- Squeezes a rubber sleeve onto a cable where it enters an underwater housing, and guides the cable where it leaves.
- Datum: rim of the fitting that it screws onto; outward positive.
- Fitting: anodised aluminium, thread M14 × 0.75 from 0 back to −5.7, with a head 17.5 across from −6.8.
- Rubber sleeve: 7.4 × 11, standing 1 above the rim before tightening; it must end level with the rim every time.
- Cable: 7.4 polyurethane jacket, flexed as the vehicle moves.
- Fitted with an ordinary open spanner.
- Sea water, 30 m deep.
- 300 a year.

The squeeze must not depend on the fitter's feel, so the nut has a flat floor that runs down onto the rim and stops. The sleeve is then pressed by its 1 mm and no more. The skirt is 6.3 deep, which leaves 0.5 to the fitting's head, so the rim is always what stops it.

A cable that bends over a sharp edge soon cuts through its jacket. The 7.7 bore therefore opens outward in a flare of 2.2 radius.

I turn it from 6061 bar and anodise it, to match the fitting and avoid a galvanic pair in the thread. The outside is 17.5, flush with the head, with two flats milled 16 across and 5 long. A relief at the thread's inner end lets the tool run out and leaves 0.9 of wall under the flats.

CAD program (CadQuery, mm):

```python
"""Penetrator nut."""

import cadquery as cq

LEAD_IN = 0.3
RELIEF_W = 1.1
PORT_HEAD_D = 17.5
PORT_FLATS = 16
JACKET_BORE = 7.7
PORT_NUT_THREAD, PORT_NUT_DEPTH, PORT_NUT_END, PORT_NUT_FLATS_L, PORT_NUT_FLARE = 14, 6.3, 3, 5, 2.2  # the cable bends over the flare


def inner_relief(thread_d, z):
    return cq.Workplane("XY", origin=(0, 0, z)).circle(thread_d / 2 + 0.1).extrude(RELIEF_W)


def penetrator_nut_body():
    """Its origin lies on the face that stops on the penetrator's rim."""
    return (
        cq.Workplane("XY", origin=(0, 0, -PORT_NUT_DEPTH))
        .circle(PORT_HEAD_D / 2)
        .extrude(PORT_NUT_DEPTH + PORT_NUT_END)
        .faces(">Z").workplane().hole(JACKET_BORE)
        .faces("<Z").workplane().hole(PORT_NUT_THREAD, PORT_NUT_DEPTH)
        .faces(">Z").edges(cq.selectors.RadiusNthSelector(0)).fillet(PORT_NUT_FLARE)
        .edges(cq.selectors.RadiusNthSelector(-1)).chamfer(LEAD_IN)
    )


flats = (
    cq.Workplane("XY", origin=(0, 0, PORT_NUT_END - PORT_NUT_FLATS_L))
    .rarray(2 * PORT_FLATS, 1, 2, 1)
    .rect(PORT_FLATS, PORT_HEAD_D)
    .extrude(PORT_NUT_FLATS_L)
)

nut = penetrator_nut_body().cut(inner_relief(PORT_NUT_THREAD, -RELIEF_W)).cut(flats)

result = nut
```
